- Job: ties the two upright side plates of a model excavator's base together under its deck and keeps them square.
- Datum: table level, at the middle of the machine.
- Side plates: inner faces 127 mm apart, 3 mm thick, 29 mm high. Each has an upright slot 13.92 × 2.92 mm, centred 14.5 mm up.
- Deck: underside at 29 mm, 3 mm thick, with a slot 13.92 × 2.92 mm across the machine at the middle.
- A soft 4 mm water tube crosses the part lengthwise, 7 mm off the middle and 15 mm up. It runs at a slant, 33° down and 11° outward as it goes forward, and must be free to shift.
- Load: a thumb's 50 N along the deck, passed on to the side plates by their own tabs: two on each, 16 mm long, pressed into the deck and screwed.
- Indoors, dry. Pupils assemble it with ordinary classroom tools and take it apart again, without glue.
- 3,000 a year.

Each plate this piece joins has a slot for 3 mm sheet, so it is one flat laser-cut piece of 3 mm plywood, 127 × 29 mm. Its full height closes the space between table and deck, and its square ends hold the side plates upright. The thumb's 50 N goes past it, through the side plates' own tabs. Alone, it would have to bear 50 × 127 / 4 = 1588 N mm on 17 × 3² / 6 = 25.5 mm³ at the tube's opening, or 62 MPa, which can break plywood.

A 14 mm tab at each end and one on top are 0.08 mm longer than their slots and grip by that. Corners of 0.4 mm lead them in.

Friction alone would let the side plates work loose, so each end tab has a slit 1.5 mm wide and 7.2 mm deep. A 2.2 × 6.5 mm tapping screw bites in it from outside, with 0.7 mm left beyond its tip.

The tube passes through a rounded opening 20 × 12 mm, centred 15 mm up. At 7 mm off the middle the tube still has 1 mm beside it halfway through the sheet, and 0.4 mm at the front face, where its slant has carried it outward and down. The opening leaves 9 mm of wood below and 8 mm above.

The part in CadQuery (millimetres):

```python
"""Cross rib, lying flat: X runs across the machine and Y up from the table; z = T / 2 stands at the machine's middle."""

import cadquery as cq

T = 3
TAB_LEAD = 0.4              # lead-in at every tab's corners
SLIT = 1.5                  # a tapping screw bites in the slit of its tab
SLIT_SPARE = 0.7            # slit beyond the screw's tip
SCREW_L = 6.5
TRACK_H = 29
TRACK_GAP = 127
RIB_TAB = 14
RIB_HOLE, RIB_HOLE_Y, RIB_HOLE_Z = 12, 4, 15        # way of the water tube


def tabs(span, width):
    """A strip along X whose two ends are tabs; laid on a plate's edge, one end stands out."""
    return (
        cq.Workplane("XY")
        .box(span, width, T, centered=(True, True, False))
        .edges("|Z")
        .chamfer(TAB_LEAD)
    )


side_tabs = tabs(TRACK_GAP + 2 * T, RIB_TAB).translate((0, TRACK_H / 2, 0))
top_tab = tabs(2 * T, RIB_TAB).rotate((0, 0, 0), (0, 0, 1), 90).translate((0, TRACK_H, 0))
tab_end = TRACK_GAP / 2 + T

rib = (
    cq.Workplane("XY")
    .box(TRACK_GAP, TRACK_H, T, centered=(True, False, False))
    .union(side_tabs)
    .union(top_tab)
    .pushPoints([(-tab_end, TRACK_H / 2), (tab_end, TRACK_H / 2)])
    .rect(2 * (SCREW_L + SLIT_SPARE), SLIT)
    .cutBlind(T)
    .pushPoints([(0, RIB_HOLE_Z)])
    .slot2D(2 * RIB_HOLE_Y + RIB_HOLE, RIB_HOLE)
    .cutBlind(T)
)

result = rib
```
